This part carries an air nipper on a robot's chuck plate; the nipper's body slides 3 mm along it. Heights are from the chuck plate, and x runs rearward from the front face of the body's barrel at rest; the cover ahead of it doesn't count.
- Chuck plate: four M4 screws from below, at x = 15 and 45, 10 mm either side of centre, standing up to 3 mm proud.
- Sliding body: underside at 3.2 mm.
- Guide plate, 12 mm wide at its foot: centred at x = 21, held by three M2 countersunk screws from below, 13 mm apart.
- Pull rod: 8 mm stud at height 23, which must float 0.5 mm a side. A clip bears at x = 58.4; a 1 mm washer and 2 mm nut go behind, and the stud ends at x = 63.4.
- M3 stop screw at height 11.5, pointing forward.
- An 8.2 mm fitting at height 34.6 passes above the rear end.
- Load: 100 N forward at height 23.
- Width up to 28 mm; 3,000 a year.

The screws, the guide and the pull rod need a floor and an upright, so one strip of 1.6 mm S355, laser-cut and bent once, does it. The bend is R2.4 inside.

The M4 holes are tapped in the floor. That gives only 2.3 turns, but a thicker floor would eat into the 3.2 mm under the body. The M2 countersinks are 4.6 mm across, which sinks the heads below the mounting face.

The worst section is the floor across the rear M4 holes, 20 mm of metal: 100 N × 22.2 mm / 8.5 mm³ = 260 MPa, against 355 for the steel.

The stud's hole is 9 mm, for the 0.5 mm of float. The upright tapers from 28 mm to a round top of R7, which ends at 30 mm. The fitting's underside is at 30.5, so it passes. The M3 stop screw has its own tapped hole.

The model, in CadQuery:

```python
"""Bracket."""

from math import asin, atan2, cos, degrees, hypot, radians, sin
import cadquery as cq

AXIS_Z = 23  # height of the pull rod
SHEET = 1.6
RAIL_X = 21
RAIL_SCREW = 2
RAIL_SCREW_CLEAR = 2.4
RAIL_SCREW_PITCH = 13
RAIL_SINK = 0.15  # of the screw heads in the bracket's underside: the tallest head of DIN 965 stays below the mounting face
BRACKET_W = 28
FOLD_R = 1.5 * SHEET  # inside; S355 takes a wider bend than mild sheet
FOLD_OUT = FOLD_R + SHEET
BRACKET_FRONT, BRACKET_REAR = 2, 60
UPRIGHT_R = 7  # the upper fitting slides over it
MOUNT_X, MOUNT_PITCH_X, MOUNT_PITCH_Y = 30, 30, 20  # four M4 for the robot's chuck plate, at 2 N m; their ends may stand up to 1.5 above the floor
STOP_Z = 11.5  # stroke screw
UPRIGHT_LEAN = degrees(atan2(BRACKET_W / 2, AXIS_Z - SHEET) - asin(UPRIGHT_R / hypot(BRACKET_W / 2, AXIS_Z - SHEET)))
STUD_D = 8
STUD_FLOAT = 0.5
CSK_HEAD = {2: 3.8, 3: 5.6}
CSK_RIM = 0.25
RAIL_COUNTERSINK = CSK_HEAD[RAIL_SCREW] + 2 * (CSK_RIM + RAIL_SINK)

half, floor_end, lean = BRACKET_W / 2, BRACKET_REAR - FOLD_OUT, radians(UPRIGHT_LEAN)
leg_end = FOLD_OUT + AXIS_Z + UPRIGHT_R

sheet = (
    cq.Workplane("XZ")
    .moveTo(BRACKET_FRONT, 0)
    .lineTo(floor_end, 0)
    .tangentArcPoint((BRACKET_REAR, FOLD_OUT), relative=False)
    .lineTo(BRACKET_REAR, leg_end)
    .lineTo(BRACKET_REAR - SHEET, leg_end)
    .lineTo(BRACKET_REAR - SHEET, FOLD_OUT)
    .tangentArcPoint((floor_end, SHEET), relative=False)
    .lineTo(BRACKET_FRONT, SHEET)
    .close()
    .extrude(half, both=True)
)

# the upright tapers to a round top
y, z = UPRIGHT_R * cos(lean), AXIS_Z + UPRIGHT_R * sin(lean)
outline = (
    cq.Workplane("YZ")
    .moveTo(-y, z)
    .lineTo(-half, SHEET)
    .lineTo(-half, 0)
    .lineTo(half, 0)
    .lineTo(half, SHEET)
    .lineTo(y, z)
    .threePointArc((0, AXIS_Z + UPRIGHT_R), (-y, z))
    .close()
    .moveTo(0, AXIS_Z)
    .circle(STUD_D / 2 + STUD_FLOAT)
    .moveTo(0, STOP_Z)
    .circle(3 / 2)
    .extrude(BRACKET_REAR)
)

bracket = (
    sheet.intersect(outline)
    .faces("<Z")
    .workplane(origin=(MOUNT_X, 0, 0))
    .rarray(MOUNT_PITCH_X, MOUNT_PITCH_Y, 2, 2)
    .hole(4)
    .faces("<Z")
    .workplane(origin=(RAIL_X, 0, 0))
    .rarray(RAIL_SCREW_PITCH, 1, 3, 1)
    .cskHole(RAIL_SCREW_CLEAR, RAIL_COUNTERSINK, 90)
)

result = bracket
```
